- One of two crossing blades of a pair of sewing scissors; the fingers drive it.
- Datum: pivot axis and mid-thickness; tip toward +x, edge toward +y, inner face up. All in mm.
- The other blade lies on the inner face. Closed, its edge runs through (15, −8.5), (61, −6) and (108, −0.6). The edges must have crossed everywhere, with the tips level.
- Pivot post: 5.95 diameter, with two flats 4.85 apart (up to 4.99) that face ±x. It must slide in by hand and not spin.
- A spring's rim, 12.5 across, presses on the outer face.
- A plastic handle, 8.4 thick, grips the rear end within x −12 to −56 and y −3 to 30, and needs 2 of cover on each face. The finger opening's lining starts at x −48, between y 6 and 16.
- Cloth loads the edge with up to 850 N at the heel.
- Damp hands; 300,000 a year.

The edge must stay hard and not rust, so I choose 420 stainless, blanked from strip, hardened and then ground to 2.3 mm. That leaves 3.05 mm of plastic over each face in the handle.

The edge mirrors the other blade's: 8.5 mm off the axis at the heel, 0.6 mm at the tip, so the tips cross by 1.2 mm. A 7 mm bevel at 11 degrees thins the steel, and a 60 degree edge then needs a grind only 0.6 mm wide. The back is angled off toward the tip.

Between two flat blades the edges can part and the cloth folds in, so I have the blade bowed toward the other one, which is bowed alike. That keeps the edges pressed together where they cross. The bow is set after grinding: one even arc from x 8 to the tip, of 12.5 m radius, so that the tip stands 0.4 mm above the flat inner face at the pivot. It is measured on the free blade, since the other blade presses it back. The model shows the blade flat, as it is blanked and ground.

The pivot hole is 6 mm round with flats 5 mm apart. It locates the post on its round part, and the largest post still slides in. A post of nominal size can rock about 5 degrees but can't spin.

At the rear the tang splits into two prongs that pass above and below the front of the finger opening's lining. With a 3.5 mm hole for the plastic to fill, it can neither pull out nor rock. All holes are made before hardening.

The model, in OpenSCAD:

```openscad
/* Finger blade, flat as it is ground. It is then bowed toward +z: one even arc from x = 8 to the tip, which rises by 0.4. */

$fn = 96;

BLADE_L = 108;
BLADE_T = 2.3;
// the convex cutting edge; closed, the tips have crossed by twice their y
HEEL = [15, 8.5];
BELLY = [61, 6];
TIP = [BLADE_L, 0.6];
BELLY_R = 500;
EDGE_ANGLE = 60;
EDGE_STOCK = 0.3;
HEEL_R = 2;
BEVEL_W = 7;
BEVEL_ANGLE = 11;
BEVEL_FROM = 23;
RUN_OUT_R = 6;
// start, run-out radius, height, angle
BEVELS = [
    [HEEL.x, HEEL_R, 0, EDGE_ANGLE],
    [BEVEL_FROM, RUN_OUT_R, BLADE_T - BEVEL_W * tan(BEVEL_ANGLE), BEVEL_ANGLE]
];
// x, y, corner radius
FINGER_TANG = [
    [-36.5, 5.5, 10], [-41.5, 20, 5], [-49.5, 27.5, 1.5], [-52, 25, 1.5],
    [-41, 10.5, 14], [-54, -0.5, 1.3], [-40, -0.5, 3]
];  // hooked
FINGER_BLANK = concat(
    [
        [-21.5, -10.7, 8], [58, -8, 400], [88, -7.7, 10], [BLADE_L, -1.2, 1],
        [BLADE_L, TIP.y + EDGE_STOCK, 0.6],
        [BELLY.x, BELLY.y + EDGE_STOCK, BELLY_R], [-9.5, 10, 20]
    ],
    FINGER_TANG
);
TANG_HOLE_D = 3.5;
FINGER_TANG_HOLE = [-40, 4.5];
PIVOT_D = 6;
KEY_FLATS = 5;
HEAD_D = 11;

ARC_STEPS = 32;  // segments in each arc

function direction(angle) = [cos(angle), sin(angle)];
function heading(from, to) = atan2(to.y - from.y, to.x - from.x);

// The change of heading at a corner, positive to the left.
function turn(before, corner, after) =
    (heading(corner, after) - heading(before, corner) + 540) % 360 - 180;

// An arc that rounds the corner, from one side to the other, as points with their headings.
function fillet_arc(before, corner, after, radius) =
    let (
        a = heading(before, corner),
        t = turn(before, corner, after),
        r = sign(t) * radius,
        centre = corner - r * tan(t / 2) * direction(a) + r * direction(a + 90)
    )
    [for (i = [0 : ARC_STEPS])
        let (h = a + t * i / ARC_STEPS)
            [centre + r * direction(h - 90), h]];

// The line that the grinding wheel follows: in from past the tip, along the edge, and out on an arc that begins at x = start.
function wheel_path(start, run_out) =
    let (
        first = HEEL + (BELLY - HEEL) * ((start - HEEL.x) / (BELLY.x - HEEL.x)),
        end = TIP + direction(heading(BELLY, TIP)) * run_out,
        along = heading(BELLY, HEEL),
        corner = first + direction(along) * run_out,
        outward = direction(along - 90)
    )
    concat(
        [[end, heading(TIP, BELLY)]],
        fillet_arc(end, BELLY, first, BELLY_R),
        fillet_arc(first, corner, corner + outward * run_out, run_out)
    );

module outline(blank) {
    n = len(blank);
    points = [for (p = blank) [p.x, p.y]];
    polygon([
        for (i = [0 : n - 1])
            for (p = fillet_arc(points[(i + n - 1) % n], points[i], points[(i + 1) % n], blank[i][2]))
                p[0]
    ]);
}

// Sweeps a triangle along the path; its x points to the left of the path, its y up.
module sweep(section, path) {
    last = 3 * (len(path) - 1);
    points = [
        for (station = path)
            for (s = section)
                let (p = station[0] + s.x * direction(station[1] + 90))
                    [p.x, p.y, s.y]
    ];
    sides = [
        for (i = [0 : 3 : last - 3])
            for (j = [0 : 2])
                let (a = i + j, b = i + (j + 1) % 3)
                    each [[b, a, a + 3], [b, a + 3, b + 3]]
    ];
    polyhedron(points, concat([[0, 1, 2]], sides, [[last + 2, last + 1, last]]), convexity = 4);
}

// What the grinding wheel takes.
module wheel(start, run_out, height, angle) {
    slope = tan(angle);
    reach = (BLADE_T - height) / slope + 1;
    // x runs from the edge into the blade
    section = [
        [-1, BLADE_T / 2 - height + slope],
        [-1, -BLADE_T / 2 - slope],
        [reach, -BLADE_T / 2 - slope]
    ];
    sweep(section, wheel_path(start, run_out));
}

// keyed to the post's flats
module key() {
    intersection() {
        circle(d = PIVOT_D);
        square([KEY_FLATS, HEAD_D], center = true);
    }
}

module finger_blade() {
    difference() {
        // drawn flat, without its bow
        linear_extrude(height = BLADE_T, center = true)
            difference() {
                outline(FINGER_BLANK);
                translate(FINGER_TANG_HOLE)
                    circle(d = TANG_HOLE_D);
                key();
            }

        // bevelled underneath, on its outer face
        for (b = BEVELS)
            wheel(b[0], b[1], b[2], b[3]);
    }
}

finger_blade();
```
